- Clamps a 4 to 25 mm² wire or a 4×1.5 comb pin against a fixed tongue, lifted by a screw. 300,000 a year.
- Datum: screw axis; z 0 is the wire's seat with the terminal open.
- Tongue: brass, 9 wide, 2 thick, underside at z 7.5, running along y through the cage.
- Screw: M5×0.8, turning on the tongue's top. Its tip is 6 across and 0.5 high, and the cage must stop on it when undone.
- Travel 7.2 upwards; the screw's head starts at z 22.7.
- Guides leave x ±6.95 and y ±5.25. Between x ±4.25 the space is free to y 8.3, and below to z −12.
- Wires enter from +y through a mouth 8 wide, z 0.3 to 9.8. No wire may slip in under a raised cage.
- Tightened to 2.5 N m, about 2,500 N. Dry indoor switchboard.

A folded strip is the cheapest closed frame at 300,000 a year, so the cage is stamped from 2 mm DC01, 10 mm wide, and bent round with a 1 mm inner radius.

The ends lap in the roof. Two thicknesses give 4 mm of metal, five turns of M5, where one would give half that. Inside, the frame is 9.6 mm wide for the 9 mm tongue and 10 mm high: 7.5 for the wire, 2 for the tongue and 0.5 for the screw's tip.

An apron 7 mm wide hangs from the front of the floor down to z −7.2. With the cage fully raised its lower edge stands at z 0, so the mouth stays shut beneath. The frame is cut back beside it so that it can be bent, which leaves 7 mm of floor at the walls. Bending there is roughly 2,500 × 9.6 / 8 / (7 × 2² / 6) = 640 MPa, too much for soft steel. The cage is therefore case hardened, then zinc plated; a tightening test has to confirm it.

The model, in CadQuery:

```python
"""Terminal cage."""

import cadquery as cq

CAGE_W = 13.6
CAGE_L = 10
CAGE_T = 2
CAGE_R = 1
CAGE_OPEN, CAGE_SEAT, LAP_X, LAP_GAP = 7.5, 0.3, (4.4, -5), 0.25  # when shut, its bends meet the tongue's edges
APRON_W, APRON_Y, APRON_RELIEF = 7, 4.5, (2, 1.5)  # shuts the mouth under the risen cage; y and z to which it is cut free
SCREW_D = 5
BEAD_H = 0.5
BAR_T = 2
CAGE_TRAVEL, CAGE_ROOF = CAGE_OPEN - CAGE_SEAT, CAGE_OPEN + BAR_T + BEAD_H
CAGE_TOP = CAGE_ROOF + 2 * CAGE_T + LAP_GAP


def bent(plane, path, width, t, r):
    """A strip along a middle line of square bends in the plane, with inner bend radius r."""
    points = [cq.Vector(*point) for point in path]
    middle = cq.Workplane(plane).moveTo(*path[0])
    for before, corner, after in zip(points, points[1:], points[2:]):
        bend_start = corner + (before - corner).normalized() * (r + t / 2)
        bend_end = corner + (after - corner).normalized() * (r + t / 2)
        middle = middle.lineTo(bend_start.x, bend_start.y).tangentArcPoint((bend_end.x, bend_end.y), relative=False)
    middle = middle.lineTo(*path[-1]).wire()
    start, toward = (plane.toWorldCoords(point) for point in path[:2])
    section = cq.Plane(origin=start, xDir=plane.zDir, normal=toward - start)
    return cq.Workplane(section).rect(width, t).sweep(middle)


def cage_path():
    """Middle line (x, z) of the cage, whose ends lap in the roof; z = 0 is the wire's seat."""
    x, roof, top = (CAGE_W - CAGE_T) / 2, CAGE_ROOF + CAGE_T / 2, CAGE_TOP - CAGE_T / 2
    return [(LAP_X[0], roof), (-x, roof), (-x, -CAGE_T / 2), (x, -CAGE_T / 2), (x, top), (LAP_X[1], top)]


def apron_path():
    """Middle line (y, z) of the apron, from the middle of the cage's floor."""
    return [(0, -CAGE_T / 2), (APRON_Y, -CAGE_T / 2), (APRON_Y, -CAGE_TRAVEL)]


relief = (
    cq.Workplane("YZ")
    .moveTo(APRON_RELIEF[0], -CAGE_T)
    .rect(CAGE_L - APRON_RELIEF[0], APRON_RELIEF[1] + CAGE_T, centered=False)
    .extrude(CAGE_W, both=True)
)

cage = (
    bent(cq.Plane.named("XZ"), cage_path(), CAGE_L, CAGE_T, CAGE_R)
    .cut(relief)
    .union(bent(cq.Plane.named("YZ"), apron_path(), APRON_W, CAGE_T, CAGE_R))
    .cut(cq.Workplane("XY").circle(SCREW_D / 2).extrude(CAGE_TOP))
)

result = cage
```
